This is the thigh of a small climbing robot's leg, for legs whose motors lie on the left. Six are needed a year. Datum: shoulder axis on y, elbow axis parallel to it at x = 30 mm, wall toward −z.

- Shoulder: turns in a fork 10.5 mm wide. It is driven from +y through a D-shaped hub, 6 mm across and 7 long with its flat 2.5 from the axis. At −y it takes a stub's 4.54 mm press plug, 2.5 long.
- Within 16 mm of the shoulder, the fork's body leaves a slot 6.5 wide and 7.5 high beyond the boss.
- On a front leg the thigh goes down to 70° below the hip's plane. With the leg straight ahead, the hip's potentiometer and its hood are then close to the belly: their edge is 2 mm outward of the shoulder axis and 13.75 to 16.85 mm below it.
- Elbow: carries a gearmotor at +y (gearbox 12 × 10 × 9, pilot 4, shaft 9 long) and a 12 × 13.5 × 2.1 potentiometer at −y. A 5.96 mm journal runs beside the latter. A hood, 16 × 13.5 with 4 mm corners, is glued to the link over the potentiometer.
- The shin has a boss 9 in diameter and 10 wide, and a 5 mm square shank. It swings from 42° inward of square to 68° outward.
- A 3 × 0.8 rubber band crosses the top at x = 18 and must stay on when slack.
- Either motor can stall at 180 N·mm.

Pockets, bearings and a fork in one small piece, six times a year, point to resin printing. I print it on its side, so the motor pocket and hub seat open upward. The 6 mm bearing and the 4.5 mm stub seat are reamed afterwards.

The arm is a 6 × 7 mm beam, which leaves 0.25 mm a side in the shoulder's slot. Its back and belly are slightly hollowed. The band lies in a T-slot 1.5 mm deep, whose 1.6 mm mouth is narrower than the 3 mm band, so the band has to be folded to get in or out. That slot is the beam's weakest place: about 4.7 mm of height remains at its edge, and a stalled motor bends it with 180 / 22 = 8 MPa.

At the elbow, a pocket 10.5 mm wide takes the shin's boss with 0.25 mm on each side. The gearbox fits a 12.2 × 10.2 mm pocket, whose flat walls take its torque. The opposite cheek is 2.75 mm thick. The potentiometer sinks 0.75 mm into it, which keeps its case from turning. A swept clearance gives the shank its 110°.

The model, in build123d:

```python
"""Left upper link. Shoulder boss at the origin, elbow fork along +x, open toward the wall; the elbow motor is on the leg's left."""

import math
from build123d import *

UPPER_L = 30  # shoulder to elbow
LOWER_L = 30  # elbow to ankle, front and middle legs
TRAVEL = 110
ELBOW_FOLD = 42  # a lower link folds this far from square toward the hip
MOTOR_W, MOTOR_H = 12, 10
PILOT_D = 4
GLUE_GAP = 0.1  # on each side of what is glued into a print or a laser-cut hole
RUN_GAP = 0.25  # between two links
LEAD_IN = 0.3
HOUSING_W, HOUSING_H, HOUSING_L, HOUSING_FLOOR, HOUSING_R = 15, 14, 11, 1.5, 2.5
WINDOW_W, WINDOW_L, WINDOW_AT = 7, 4.5, 4.5  # the gears show through it
HUB_D, HUB_FLAT, HUB_L = 6, 2.5, 7  # a hub takes all of the shaft that stands out of the housing, and its own flat drives the link
CHEEK = 2.75  # carries the stub's bearing and the potentiometer
BEARING_D = 6
PLUG_SEAT = 4.5
BOSS_D, BOSS_W = 9, 10  # the driven end of a link
FORK_IN = BOSS_W / 2 + RUN_GAP
FORK_OUT = FORK_IN + CHEEK
POT_W = 12
POT_NOSE = 6
POT_TAIL = 7.5
POT_PIN_L = 1.5
POT_CORNER = 2.5  # the two bevels beside its nose
POT_SINK = 0.75  # it lies this deep in its cheek, which keeps it from turning
COVER_W = 16
COVER_R = 4
BEAM_W, BEAM_H = 6, 7
WAIST_FROM, WAIST_TO, WAIST_DEPTH = 3, 14, 0.6  # the hollow in the beam's back
BELLY_TO, BELLY_DEPTH = 19.5, 1.2  # the one beneath, which clears the hip's potentiometer at the foot of the lift
ELBOW_L, ELBOW_H, ELBOW_POCKET, ELBOW_ROOF, ELBOW_R = 18, 10, 12, 0.8, 2
NOSE_L = 13  # the beam runs on past the elbow
BEAM_BLEND, NOSE_BLEND = 1, 2  # where the beam meets the elbow's fork, and where it leaves it
SHANK = 5
BAND_W = 3
BAND_AT = 18
BAND_SEAT, SEAT_LIP, SEAT_MOUTH = 1.5, 0.6, 1.6  # the T-slot that keeps a band on its link even when slack: its depth, its lips and the gap between them
BOTTOM = (Align.CENTER, Align.CENTER, Align.MIN)
TOP = (Align.CENTER, Align.CENTER, Align.MAX)


def d_section(diameter, flat):
    """A circle with a flat toward +x."""
    with BuildSketch() as section:
        Circle(diameter / 2)
        with Locations((flat + diameter / 2, 0)):
            Rectangle(diameter, diameter, mode=Mode.SUBTRACT)
    return section.sketch


def lead_in(mouth, diameter):
    """Chamfers the mouth of a bore; the plane's z points out of it."""
    with Locations(mouth):
        Cone(diameter / 2, diameter / 2 + LEAD_IN, LEAD_IN, align=TOP, mode=Mode.SUBTRACT)


def hub_seat(mouth):
    """The D-shaped seat into which a hub is epoxied; its flat is toward the plane's x."""
    extrude(mouth * d_section(HUB_D + 2 * GLUE_GAP, HUB_FLAT + GLUE_GAP), amount=-HUB_L, mode=Mode.SUBTRACT)
    extrude(mouth * d_section(HUB_D + 2 * (GLUE_GAP + LEAD_IN), HUB_FLAT + GLUE_GAP + LEAD_IN), amount=-LEAD_IN, taper=45, mode=Mode.SUBTRACT)


def stub_seat(mouth, depth):
    """The reamed seat of a stub's plug. The stub's shoulder stops on the face round it."""
    with Locations(mouth):
        Cylinder(PLUG_SEAT / 2, depth, align=TOP, mode=Mode.SUBTRACT)
    lead_in(mouth, PLUG_SEAT)


def motor_pocket(face, depth):
    """The pocket for a 12 x 10 gearbox whose inner end lies in the plane."""
    with Locations(face):
        Box(MOTOR_W + 2 * GLUE_GAP, MOTOR_H + 2 * GLUE_GAP, depth, align=BOTTOM, mode=Mode.SUBTRACT)
    with BuildSketch(face.offset(depth)) as mouth:
        Rectangle(MOTOR_W + 2 * (GLUE_GAP + LEAD_IN), MOTOR_H + 2 * (GLUE_GAP + LEAD_IN))
    extrude(mouth.sketch, amount=-LEAD_IN, taper=45, mode=Mode.SUBTRACT)


def motor_housing(inner, bevel=0):
    """A gearmotor's housing. The plane is its face toward the driven link; z points to the motor, x along the motor's width.
    The gearbox goes in dry and the pocket's form takes its torque. Behind its back plate the pocket's corners stay open round the closed can,
    and are filled with hot-melt glue once the motor is home."""
    face = inner.offset(HOUSING_FLOOR)
    with BuildSketch(inner) as outline:
        RectangleRounded(HOUSING_W, HOUSING_H, HOUSING_R)
    extrude(Pos(inner.z_dir * bevel) * outline.sketch, amount=HOUSING_FLOOR + HOUSING_L - bevel)
    if bevel:
        with BuildSketch(inner) as collar:
            RectangleRounded(HOUSING_W - 2 * bevel, HOUSING_H - 2 * bevel, HOUSING_R - bevel)
        loft([collar.sketch, Pos(inner.z_dir * bevel) * outline.sketch])
    motor_pocket(face, HOUSING_L)
    with Locations(inner):
        Cylinder(PILOT_D / 2 + GLUE_GAP, HOUSING_FLOOR, align=BOTTOM, mode=Mode.SUBTRACT)
    with Locations(face.offset(WINDOW_AT)):
        Box(WINDOW_W, HOUSING_H, WINDOW_L, mode=Mode.SUBTRACT)


def pot_outline(gap=0.0, longer=0.0):
    """A potentiometer seen along its axis, its pins toward +x; longer draws out that end."""
    with BuildSketch() as outline:
        with Locations((-POT_NOSE - gap, 0)):
            Rectangle(POT_NOSE + POT_TAIL + 2 * gap + longer, POT_W + 2 * gap, align=(Align.MIN, Align.CENTER))
        chamfer(outline.vertices().group_by(Axis.X)[0], POT_CORNER)
    return outline.sketch


def cover_outline():
    """It ends with the potentiometer's nose and tail."""
    with BuildSketch() as outline, Locations((-POT_NOSE, 0)):
        RectangleRounded(POT_NOSE + POT_TAIL, COVER_W, COVER_R, align=(Align.MIN, Align.CENTER))
    return outline.sketch


def sensor_cheek(outer):
    """The stub's plain bearing and the recess for the potentiometer and its pins. The plane is the cheek's outside; x points to the pins."""
    extrude(outer * pot_outline(RUN_GAP, POT_PIN_L), amount=-POT_SINK, mode=Mode.SUBTRACT)
    with Locations(outer):
        Cylinder(BEARING_D / 2, CHEEK, align=TOP, mode=Mode.SUBTRACT)
    lead_in(outer.offset(-POT_SINK), BEARING_D)


def link_boss(along):
    """The driven end of a link, about y: the hub's seat at +y, with its flat along the link, and the stub's at -y."""
    with Locations(Plane.XZ):
        Cylinder(BOSS_D / 2, BOSS_W)
    hub_seat(Plane((0, BOSS_W / 2, 0), along, (0, 1, 0)))
    stub_seat(BOSS_STUB, BOSS_W)


def band_seat():
    """The T-slot for a band, with its floor on the x axis. The band is folded lengthwise to pass the lips."""
    with BuildSketch() as seat:
        Rectangle(BAND_W + 2 * RUN_GAP, BAND_SEAT - SEAT_LIP, align=(Align.CENTER, Align.MIN))
        Rectangle(SEAT_MOUTH, BAND_SEAT, align=(Align.CENTER, Align.MIN))
    return seat.sketch


def swing_room(half, start, end, reach):
    """What a bar of that half-thickness sweeps as it turns about the origin between two angles."""
    fan = [start + (end - start) * k / 4 for k in range(5)]
    at = lambda r, angle: Vector(r, 0).rotate(Axis.Z, angle)
    with BuildSketch() as room:
        Polygon(at(half, start - 90), at(half, start - 90) + at(reach, start), *[at(reach + half, a) for a in fan],
                at(half, end + 90) + at(reach, end), at(half, end + 90), align=None)
        Circle(half)
    return room.sketch


ELBOW_CHEEK = Plane((UPPER_L, -FORK_OUT, 0), (0, 0, 1), (0, -1, 0))
BOSS_STUB = Plane.XZ.offset(BOSS_W / 2)

with BuildPart() as link:
    with BuildSketch(Plane.XZ):
        RectangleRounded(UPPER_L + NOSE_L, BEAM_H, 1, align=(Align.MIN, Align.CENTER))
        for s, end, depth in ((1, WAIST_TO, WAIST_DEPTH), (-1, BELLY_TO, BELLY_DEPTH)):
            with BuildLine():
                ends = (WAIST_FROM, s * BEAM_H / 2), (end, s * BEAM_H / 2)
                SagittaArc(*ends, -s * depth)
                Line(*ends)
            make_face(mode=Mode.SUBTRACT)
        with Locations((BAND_AT, BEAM_H / 2 - BAND_SEAT)):
            add(band_seat(), mode=Mode.SUBTRACT)
    extrude(amount=BEAM_W / 2, both=True)
    link_boss((1, 0, 0))
    with BuildSketch(Plane.XZ.offset(FORK_OUT)) as fork:
        with Locations((UPPER_L, ELBOW_ROOF / 2)):
            Rectangle(ELBOW_L, ELBOW_H + ELBOW_ROOF)
        fillet(fork.vertices().group_by(Axis.Y)[-1], ELBOW_R)
        fillet(fork.vertices().group_by(Axis.Y)[0], ELBOW_R / 2)
    extrude(amount=-FORK_OUT - FORK_IN - HOUSING_FLOOR)
    for x, radius in ((UPPER_L - ELBOW_L / 2, BEAM_BLEND), (UPPER_L + ELBOW_L / 2, NOSE_BLEND)):
        fillet([e for e in link.edges().filter_by(Axis.Z) if math.isclose(e.center().X, x) and math.isclose(abs(e.center().Y), BEAM_W / 2)], radius)
    extrude(ELBOW_CHEEK * cover_outline(), amount=-CHEEK)
    with Locations((UPPER_L, 0, BOSS_D / 2 + LEAD_IN)):
        Box(ELBOW_POCKET, 2 * FORK_IN, 2 * ELBOW_H, align=TOP, mode=Mode.SUBTRACT)
    room = swing_room(SHANK / 2 + RUN_GAP, -90 - ELBOW_FOLD, TRAVEL - 90 - ELBOW_FOLD, LOWER_L)  # for the lower link
    extrude(Plane((UPPER_L, 0, 0), (1, 0, 0), (0, -1, 0)) * room, amount=BEAM_W / 2, both=True, mode=Mode.SUBTRACT)
    motor_housing(Plane((UPPER_L, FORK_IN, 0), (1, 0, 0), (0, 1, 0)))
    sensor_cheek(ELBOW_CHEEK)

result = link.part
```
